Design the gear that turns a steered wheel under a driverless forklift. It is clamped between a slewing ring above and the wheel's swivel below. The datum is the steering axis and the ring's lower face.

- Ring: 145 mm bore, eight holes for M12 screws on a 175 mm circle, the first at 22.5°. Its fixed outer race, 300 mm across, starts 5 mm above the datum.
- Swivel: its top face is 31 mm below the datum, with a 109.95 mm spigot standing 8 mm up. The M12 screws run through into it.
- Pinion: 20 teeth, module 4, 20°, axis 200 mm away, teeth from 1 to 33 mm below the datum. The ratio is 4:1.
- From below, a stop dog takes two M10 screws at (−135, ±30) and splash guards take four M8 at (±125, ±56).

Peak torque is 1,400 N m. The swivel carries up to 35 kN. Grease and road dirt reach the teeth. Yearly need: 160.

Eighty module 4 teeth give a 320 mm pitch circle and the 4:1 ratio. At 1,400 N m the tooth force is 8.75 kN. On a 28 mm face the root stress is 8,750/(28 × 4 × 0.43) = 182 MPa, which heat-treated 42CrMo4 carries without case-hardening a wide, thin ring that could warp. The blank is turned from treated bar, then hobbed.

The gear also centres its neighbours. A 5 mm high spigot of 144.95 mm enters the ring, and the 110 mm bore takes the swivel's spigot. Between them a 215 mm land, 3 mm high, bears on the ring's inner race and leaves 8 mm between the toothed rim and the fixed outer race.

Eight 13.5 mm holes pass the clamping screws. The dog's and guards' holes are blind, tapped 16 mm deep from below. The guards' holes leave about 14 mm of metal to the tooth roots.

The part in build123d (millimetres):

```python
"""Steering gear. z = 0 is its lower face, on the swivel; the brief's datum, the ring's lower face, is at z = 31."""

import math
from build123d import *

G38, G34 = 16.66, 26.44  # ISO 228 pipe threads G3/8 and G3/4
PITCH = {3: 0.5, 4: 0.7, 5: 0.8, 6: 1, 8: 1.25, 10: 1.5, 12: 1.75, 16: 2, 18: 1, 20: 2.5, 22: 1, 24: 3, 45: 1.5, G38: 1.337, G34: 1.814}
CLEAR = {3: 3.4, 4: 4.5, 5: 5.5, 6: 6.6, 8: 9, 10: 11, 12: 13.5, 16: 17.5, 20: 22, 22: 22.5}
MODULE = 4
GEAR_TEETH = 80
BACKLASH = 0.15
GEAR_Z = 365
GEAR_W = 28
RING_Z = GEAR_Z + GEAR_W + 3
RING_BORE = 145
SWIVEL_PILOT = 110
CROWN_D = 215
INNER_PCD = 175
DOG_SCREWS = [(-135, -30), (-135, 30)]
GUARD_SCREWS = [(125, -56), (125, 56)]
ADD, CUT = Mode.ADD, Mode.SUBTRACT
UP = (0, 0, 1)
SIDES = {-1: "near", 1: "far"}


def bolt_circle(d, count, start=0):
    return [(d / 2 * math.cos(a), d / 2 * math.sin(a)) for a in (math.radians(start + 360 * k / count) for k in range(count))]


def polygon(corners, ease=fillet):
    """A sketch through corners (x, y) or (x, y, size); size rounds or chamfers that corner."""
    points = [c[:2] for c in corners]
    area = sum(a[0] * b[1] - b[0] * a[1] for a, b in zip(points, points[1:] + points[:1]))
    with BuildSketch() as sketch:
        Polygon(*(points if area > 0 else points[::-1]), align=None)
        for x, y, size in (c for c in corners if len(c) > 2):
            ease(sketch.vertices().sort_by_distance((x, y, 0))[0], size)
    return sketch.sketch


def boss(d, length, points=((0, 0, 0),), way=UP, mode=ADD):
    with Locations(*(Location(Plane(origin=p, z_dir=way)) for p in points)):
        Cylinder(d / 2, length, align=(Align.CENTER, Align.CENTER, Align.MIN), mode=mode)


def drill(d, depth, points=((0, 0, 0),), way=UP):
    boss(d, depth, points, way, CUT)


def tap_drill(d):
    return round(d - PITCH[d] + 0.001, 1) if d < 13 else round(2 * (d - PITCH[d])) / 2


def tap(d, depth, points, way):
    """Blind tapped holes, drilled three pitches deeper."""
    drill(d, depth, points, way)
    drill(tap_drill(d), depth + 3 * PITCH[d], points, way)


def turned(*corners, at=Location(), mode=ADD):
    """Revolves a half section about z. Corners are (diameter, z) or (diameter, z, chamfer)."""
    section = at * (Plane.XZ * polygon([(c[0] / 2, *c[1:]) for c in corners], chamfer))
    revolve(section.faces(), Axis.Z.located(at), mode=mode)


def prism(sketch, z0, z1, plane=Plane.XY, mode=ADD):
    extrude((plane.offset(z0) * sketch).faces(), z1 - z0, dir=plane.z_dir, mode=mode)


def gear_outline(teeth):
    """Involute spur teeth of 20 degrees, one of them on +x."""
    pitch_r, pressure = MODULE * teeth / 2, math.radians(20)
    base, root, tip = pitch_r * math.cos(pressure), pitch_r - 1.25 * MODULE, pitch_r + MODULE
    half, run_out = (math.pi * MODULE / 2 - BACKLASH) / (2 * pitch_r), (pitch_r - root) / math.tan(pressure)
    start = math.hypot(root, run_out)

    def polar(r, angle):
        return r * math.cos(angle), r * math.sin(angle)

    def flank(r, hand):
        roll = math.acos(base / r)
        return polar(r, hand * (half + math.tan(pressure) - pressure - math.tan(roll) + roll))

    def foot(run, hand):
        """The fillet that the hob's corner leaves."""
        return polar(math.hypot(root, run), hand * (half + ((pitch_r - root) * math.tan(pressure) + run + 0.1 * MODULE * (1 - run / run_out)) / pitch_r - math.atan(run / root)))

    with BuildSketch() as sketch:
        with BuildLine():
            for hand in SIDES:
                ThreePointArc(*(flank(r, hand) for r in (start, (start + tip) / 2, tip)))
                Spline(*(foot(share * run_out, hand) for share in (0, 0.3, 0.5, 0.75)), flank(start, hand))
                Line(foot(0, hand), (root - 3, 0))
            ThreePointArc(flank(tip, -1), (tip, 0), flank(tip, 1))
        tooth = make_face(mode=Mode.PRIVATE)
        Circle(root)
        with PolarLocations(0, teeth):
            add(tooth)
    return sketch.sketch


INNER_BOLTS = bolt_circle(INNER_PCD, 8, 22.5)

top = RING_Z - GEAR_Z
with BuildPart() as part:
    prism(gear_outline(GEAR_TEETH), 0, GEAR_W)
    turned((0, GEAR_W), (CROWN_D, GEAR_W), (CROWN_D, top), (RING_BORE - 0.05, top), (RING_BORE - 0.05, top + 5, 1), (0, top + 5))
    drill(SWIVEL_PILOT, top + 5)
    drill(CLEAR[12], top, INNER_BOLTS)
    tap(10, 16, DOG_SCREWS, UP)
    tap(8, 16, [(end * x, y) for x, y in GUARD_SCREWS for end in SIDES], UP)

result = part.part
```
